- Output face and bearing hub of a pancake motor's rotor. Depth z runs rearward from the face; sizes in mm.
- The driven link: a 12.7 spigot, 8 long, with four M3 screws on a 25 circle or six M2.5 on a 52 circle.
- Bearings: bore 15 at z 5.25–10.25 and bore 12 at z 14.4–19.4. A nut clamps the rear one from behind; its 7.96 pilot reaches forward to z 15.2.
- A centre shaft, 5.025 across, is pressed in from the front. Its 6.8 head bears at z 10, and its shank ends at z 14.2.
- A steel magnet ring, 57.96 outside, starts at z 3; its 56.2 seat is 2.4 deep.
- Fixed parts behind the face: winding from z 3.65 between radius 18.5 and 24.6, and a tube end at z 5.25 between radius 12 and 16.7.
- Load: 4 N m peak; 280 N at rest, across the face or pushed in.
- 1,500 a year, used indoors.

Face and hub are one piece of 6061-T6, turned from bar, so no joint lies between the link and the bearings. The mill adds the tapped holes.

The recess is 12.7 and 10 deep. The front journal, 15.005 for a light press, leaves 1.15 of wall round it. A 280 N side load bends that wall with 280 × 7.75/161 mm³ = 13 MPa.

The hub ends at z 19.1, 0.3 short of the rear bearing's face, so the nut clamps the bearing and not the hub.

The face is 3.5 thick at the M3 holes and 3 at the M2.5 holes. Between diameters 30.6 and 48 it is only 1.5, for lightness. With the link on the outer circle, a centred 280 N push bends this web with about 2.9 N/mm × 10.7 × 6/1.5² = 83 MPa.

A 56.26 spigot takes the magnet ring with 0.06 of press.

The part in FreeCAD (millimetres):

```python
"""Rotor cap. Output face, with the hollow hub that runs in both bearings and the spigot that carries the ring."""

import math
import FreeCAD as App
import Part
from FreeCAD import Vector

BODY_D = 57.96  # 58 0/-0.05 once coated
ROTOR_L = 17.5
LEAD_IN = 0.3
EDGE_BREAK = 0.2
RIM_CHAMFER = 0.5
M2_5 = 2.5
M3 = 3
INNER_PCD, INNER_HOLES = 25, 4  # M3
OUTER_PCD, OUTER_HOLES = 52, 6  # M2.5
PILOT_D = 12.7  # H7
PILOT_CHAMFER = 0.9
PILOT_DEPTH = 10
BEVEL_L = 1.5
SHEET_T, SHEETS = 0.2, 50
STACK_L = SHEETS * SHEET_T
RING_SEAT_D = 56.2
RING_PRESS = 0.06
CAP_T, CAP_BOSS_T, CAP_WEB_T = 3, 3.5, 1.5
CAP_BOSS_D, CAP_WEB_D, SPIGOT_BORE = 30.6, 48, 54.6
STACK_FRONT = (CAP_T + ROTOR_L - STACK_L) / 2
FRONT_BEARING = (15, 17.9, 21.1, 24)  # 6802-ZZ
REAR_BEARING = (12, 14.9, 18.1, 21)  # 6801-ZZ
BEARING_W = 5
FRONT_BEARING_Z, REAR_BEARING_Z = STACK_FRONT, 14.4
REAR_BEARING_END = REAR_BEARING_Z + BEARING_W
JOURNAL_PRESS = 0.005
FRONT_JOURNAL_D, REAR_JOURNAL_D = FRONT_BEARING[0] + JOURNAL_PRESS, REAR_BEARING[0] + JOURNAL_PRESS
HUB_SHOULDER_D = 17.4
HUB_WAIST_D = 14.4
HUB_END = REAR_BEARING_END - 0.3  # short of the inner ring's face, which the nut clamps
SHAFT_SEAT_D = 5
HOLDER_SEAT_D = 8
HOLDER_SEAT_Z = 14.5


def chamfered(corners):
    """A turned contour of (diameter, z); a third number chamfers that corner."""
    points = []
    for k, (d, z, *size) in enumerate(corners):
        if not size:
            points.append((d, z))
            continue
        for other in (corners[k - 1], corners[(k + 1) % len(corners)]):
            share = size[0] / math.hypot((other[0] - d) / 2, other[1] - z)
            points.append((d + (other[0] - d) * share, z + (other[1] - z) * share))
    return points


def half_section(corners):
    """The face that a turned piece is revolved from."""
    points = [Vector(d / 2, 0, z) for d, z in chamfered(corners)]
    return Part.Face(Part.makePolygon(points + points[:1]))


spigot_d = RING_SEAT_D + RING_PRESS
journal_end = FRONT_BEARING_Z + BEARING_W
cap = half_section([
    (PILOT_D, 0, PILOT_CHAMFER), (BODY_D - 2 * RIM_CHAMFER, 0), (BODY_D, BEVEL_L), (BODY_D, CAP_T, EDGE_BREAK),
    (spigot_d, CAP_T), (spigot_d, STACK_FRONT, LEAD_IN), (FRONT_JOURNAL_D, STACK_FRONT),
    (FRONT_JOURNAL_D, journal_end), (HUB_WAIST_D, journal_end + 1), (HUB_WAIST_D, REAR_BEARING_Z, EDGE_BREAK),
    (REAR_JOURNAL_D, REAR_BEARING_Z), (REAR_JOURNAL_D, HUB_END, LEAD_IN),
    (HOLDER_SEAT_D, HUB_END, LEAD_IN), (HOLDER_SEAT_D, HOLDER_SEAT_Z), (SHAFT_SEAT_D, HOLDER_SEAT_Z),
    (SHAFT_SEAT_D, PILOT_DEPTH, LEAD_IN), (PILOT_D, PILOT_DEPTH)]).revolve(Vector(0, 0, 0), Vector(0, 0, 1), 360)

# room for the tube's end and the end turns
for outside, inside, floor in ((SPIGOT_BORE, HUB_SHOULDER_D, CAP_BOSS_T), (SPIGOT_BORE, CAP_BOSS_D, CAP_T), (CAP_WEB_D, CAP_BOSS_D, CAP_WEB_T)):
    base, depth = Vector(0, 0, floor), STACK_FRONT - floor
    room = Part.makeCylinder(outside / 2, depth, base).cut(Part.makeCylinder(inside / 2, depth, base))
    cap = cap.cut(room).removeSplitter()

for pcd, count, hole_d in ((INNER_PCD, INNER_HOLES, M3), (OUTER_PCD, OUTER_HOLES, M2_5)):
    for k in range(count):
        angle = 2 * math.pi * k / count
        centre = Vector(pcd / 2 * math.cos(angle), pcd / 2 * math.sin(angle), 0)
        cap = cap.cut(Part.makeCylinder(hole_d / 2, CAP_BOSS_T, centre))

result = cap.removeSplitter()
Part.show(result)
```
